A robot's upper arm ends in a fork that carries the elbow. Design one side plate; the same plate should serve on both sides.

Datum: the elbow axis and the plate's inner face. The arm is a 180 mm square steel tube whose side lies on that face. Its centreline runs 88 above the axis, and it ends 184 short of it. A solid steel block of the same section carries on from there, to 33 short of the axis at the top and 159 at the bottom; a radius of 25 on the top corner takes it back to 56 there. The plate must be fixed to both for good.

From the inside outward the plate holds a shaft seal 95 × 10, a taper bearing's outer ring 95 × 23, and the 6 mm nose of a retainer. The retainer is 180 across, with four M8 screws on a 155 circle, the first at 35 deg.

Each plate takes about 40 kN from the elbow cylinder, reversing. 500 a year.

Seal, bearing and retainer nose add up to 39 mm, so the plate is 40 thick and one plain 95 mm bore takes all three. A bore without shoulders, with a lead-in at each end, also lets the same plate go on either side.

S355 welds well to the tube, and thick plate is cheapest flame cut. Heat from welding would pull finished seats out of line, so the bores are only roughed first. Both are finished in one line once the arm is welded.

Round the axis the outline has a radius of 105, which leaves 15 mm outside the retainer. Across the bore remain 115 × 40 mm of steel, and 40 kN puts only about 9 MPa on it.

The tail reaches back to 225, so it laps 41 mm over the tube as well as the block. Its top edge stays 15 mm below the tube's, which leaves a ledge for the weld. The retainer's threads go right through.

The model, in CadQuery:

```python
"""Fork plate. The elbow axis is z, and the inner face lies on z = 0; x points away from the arm's tube, and y down, so the tube's centreline is at y = -88."""

import math
import cadquery as cq

LEAD = 1
ELBOW_BEARING_D = 95
FORK_R, FORK_THICK = 105, 40
RETAINER_CIRCLE = 155
RETAINER_SCREW = 8


def belt(*wheels):
    """The outline that runs anticlockwise round circles (x, y, r); r = 0 is a corner, a negative r a hollow."""
    runs = []
    for (x0, y0, r0), (x1, y1, r1) in zip(wheels, wheels[1:] + wheels[:1]):
        heading = math.atan2(y1 - y0, x1 - x0) + math.asin((r0 - r1) / math.hypot(x1 - x0, y1 - y0))
        out_x, out_y = math.sin(heading), -math.cos(heading)
        runs.append(((x0 + out_x * r0, y0 + out_y * r0), (x1 + out_x * r1, y1 + out_y * r1), r1))
    sketch = cq.Workplane("XY").moveTo(*runs[0][0])
    for (_, end, r), (following, _, _) in zip(runs, runs[1:] + runs[:1]):
        sketch = sketch.lineTo(*end)
        if r:
            sketch = sketch.tangentArcPoint(following, relative=False)
    return sketch.close()


def fork_plate_outline():
    return belt((0, 0, FORK_R), (-215, -22, 10), (-140, -138, 25), (-40, -98, 60))


plate = fork_plate_outline().extrude(FORK_THICK)

# elbow bearing bore, with a lead-in at both ends
plate = (
    plate.faces(">Z").workplane(origin=(0, 0, 0))
    .hole(ELBOW_BEARING_D)
    .edges("%CIRCLE")
    .filter(lambda e: abs(e.radius() - ELBOW_BEARING_D / 2) < 1e-3)
    .chamfer(LEAD)
)

# retainer screws
plate = (
    plate.faces(">Z").workplane(origin=(0, 0, 0))
    .polarArray(RETAINER_CIRCLE / 2, 35, 360, 4)
    .hole(RETAINER_SCREW)
)

result = plate
```
